Two parallel belt axes of a gantry share one motor. This shaft carries the drive from the left axis to the right; each gantry has one, and we build 300 a year.

- The two stub shafts face each other, end to end 626 mm apart.
- Each is joined by a disc coupling: two clamp hubs of 12 mm bore, each 12 mm long, 3 mm apart. The stub fills one hub.
- Torque reaches 7 N m and reverses; speed reaches 1,000 rpm.
- The belts run at 19.1 mm radius. At peak torque the shaft's twist may let the right one lag by 0.3 mm at most.
- For service the shaft must lift out with both axes bolted down and their lids off. It leaves through slots 38 mm wide in their walls.

It lies open above a table, in dry air.

Twist decides the diameter. At 12 mm throughout, 7 N m would turn 620 mm of steel by 0.027 rad, a lag of 0.5 mm at the belt. At 15 mm, with short ends of 12, it is 0.011 rad and 0.2 mm.

The length is 626 less 3 mm at each coupling: 620. The ends are turned to 12 mm over 26 mm. A hub grips 12 of these, and the coupling needs another 12 to slide back off the stub, so the shaft lifts out without moving either axis.

Torsion in the ends is 16 × 7,000 / (π × 12³) = 21 MPa. The first bending speed is near 4,600 rpm, far above 1,000.

C45 bright bar already has the 15 mm, so only the faces and ends are turned. The ends are chamfered 0.5 mm to enter the hubs, and the shaft is blackened against rust.

The model, in CadQuery:

```python
"""Link shaft."""

import cadquery as cq

SPAN = 700  # between the middles of the base modules
BELT_Y = 32
PULLEY_W = 18
SHAFT_D = 12
SHAFT_ENDS = (-37, BELT_Y + PULLEY_W / 2)
DISC_GAP = 3
LINK_D, LINK_L, LINK_END = 15, SPAN + 2 * (SHAFT_ENDS[0] - DISC_GAP), 26  # both couplings slide back along its ends, and it lifts out
LEAD_IN = 0.5

result = (
    cq.Workplane("XY")
    .cylinder(LINK_L, SHAFT_D / 2)
    .faces("<Z or >Z")
    .edges()
    .chamfer(LEAD_IN)
    .union(cq.Workplane("XY").cylinder(LINK_L - 2 * LINK_END, LINK_D / 2))
)
```
